Upper skin of an aircraft's left outer wing panel.
- Datum: panel root, x outward; y aft from the leading edge, which is straight.
- Length 845. The chord tapers from 240 to 120, the thickness from 28 to 15.
- Lies on a foam core with a grid of webs; the openings between them are up to 20 wide.
- Meets the lower skin along the leading edge, at the chord line.
- An aileron fills the rear from x = 364 to the tip. Its hinge line runs 30 ahead of the trailing edge, and its round nose has a radius of 4.3 about that line.
- Air load: 80 N on the panel at 3 g; tubes inside carry the bending.
- Stands in full sun, 35 K above the air, and must stay smooth.
- As light as possible; 200 a year.

Weight asks for the thinnest skin that stays smooth in the sun. I take ABS, which forms easily over a one-sided tool. Held at its edges and heated by 35 K, it is squeezed by 0.28%. A strip 20 mm wide buckles near 5.8 (t/b)²: 0.36% at 0.5 mm, but only 0.23% at 0.4 mm. So it is 0.5 mm thick and weighs about 72 g.

The air load averages 80 N / 0.152 m² = 530 Pa, which is little for such narrow strips.

The skin ends just above the chord line, leaving 0.08 mm as its half of the glue line. That split also frees it from the tool, since the surface has no undercut.

Inboard of the aileron the skin runs on to the trailing edge. Along the aileron it is trimmed 2.8 mm ahead of the hinge line, so its lip covers the round nose by 1.5 mm. The cut-out's inner corner has a 2 mm radius, because a sharp one would start a tear.

The model, in CadQuery:

```python
"""Wing upper left."""

import math
import cadquery as cq

SPLIT = 0.08  # half the glue line where two skins meet edge to edge
CHORD, THICK, LIFT = 240, 28, 3  # LIFT: height of the camber line at the hinge
FLAP, HINGE_H, EDGE_H = 30, 4.5, 0.7  # hinge to trailing edge; half thickness at the hinge and at the edge
COVE = 2.8


class Panel:
    """A tapered flying surface: x from its root, y aft, z up. Pairs are (root, end)."""

    def __init__(self, length, nose, tail, thick, lift, wall, flap_x):
        self.length = length
        self.nose = nose
        self.tail = tail
        self.thick = thick
        self.lift = lift
        self.wall = wall
        self.flap_x = flap_x  # inner end of the control surface


WING = Panel(845, (0, 0), (CHORD, 120), (THICK, 15), LIFT, 0.5, 364)


def steps(a, b, count):
    return [a + (b - a) * k / count for k in range(count + 1)]


def spline(points):
    return cq.Edge.makeSpline([cq.Vector(*p) for p in points], parameters=list(range(len(points))))


def band(first, second):
    """The closed outline between two curves that run the same way."""
    a, b = spline(first), spline(second[::-1])
    return cq.Wire.assembleEdges([
        a,
        cq.Edge.makeLine(a.endPoint(), b.startPoint()),
        b,
        cq.Edge.makeLine(b.endPoint(), a.startPoint()),
    ])


def foil(chord, thick, lift, side, inset=0.0):
    """Upper (side 1) or lower (-1) curve of a four-digit aerofoil that ends in the wedge which all control surfaces share."""
    fore = chord - FLAP

    def naca(u):
        return 5 * thick * (0.2969 * math.sqrt(u) - 0.126 * u - 0.3516 * u ** 2 + 0.2843 * u ** 3 - 0.1015 * u ** 4)

    def height(s):
        if s >= fore:
            return (lift + side * (HINGE_H - EDGE_H)) * (chord - s) / FLAP + side * EDGE_H
        return lift * s * (chord - s) / (fore * FLAP) + side * (naca(s / chord) + (HINGE_H - naca(fore / chord)) * (s / fore) ** 3)

    points = [(inset, 0)]
    for s in [fore * u * u for u in steps(0, 1, 16)[1:]] + [chord - FLAP / 2, chord]:
        slope = (height(s + 0.01) - height(s - 0.01)) / 0.02
        shift = side * inset / math.hypot(1, slope)
        points.append((s + shift * slope * (s < fore), height(s) - shift))
    return points


def taper(panel, pair, x):
    return pair[0] + (pair[1] - pair[0]) * x / panel.length


def section(panel, x, side, inset=0.0):
    """One curve (y, z) of a panel at x."""
    ends = [[(nose + s, z) for s, z in foil(tail - nose, thick, panel.lift, side, inset)] for nose, tail, thick in zip(panel.nose, panel.tail, panel.thick)]
    return [(taper(panel, (a[0], b[0]), x), taper(panel, (a[1], b[1]), x)) for a, b in zip(*ends)]


def at_x(x, points):
    return [(x, y, z) for y, z in points]


def hinge_y(panel, x):
    return taper(panel, panel.tail, x) - FLAP


def flap_cutout(panel):
    """What the skins leave open for the control surface."""
    xs = (panel.flap_x, panel.length + 10)
    points = [(x, hinge_y(panel, x) - COVE) for x in xs] + [(x, hinge_y(panel, x) + FLAP + 10) for x in xs[::-1]]
    return (
        cq.Workplane("XY")
        .polyline(points)
        .close()
        .extrude(30, both=True)
        .edges("|Z").edges("<X").edges("<Y")
        .fillet(2)
    )


def upper_skin(panel):
    shell = cq.Solid.makeLoft(
        [band(at_x(x, section(panel, x, 1)), at_x(x, section(panel, x, 1, panel.wall))) for x in (0, panel.length)],
        True,
    )
    above = (
        cq.Workplane("XY", origin=(panel.length / 2, CHORD / 2, SPLIT))
        .box(2 * panel.length, 2 * CHORD, 2 * THICK, centered=(True, True, False))
    )
    return cq.Workplane(obj=shell).intersect(above).cut(flap_cutout(panel))


result = upper_skin(WING)
```
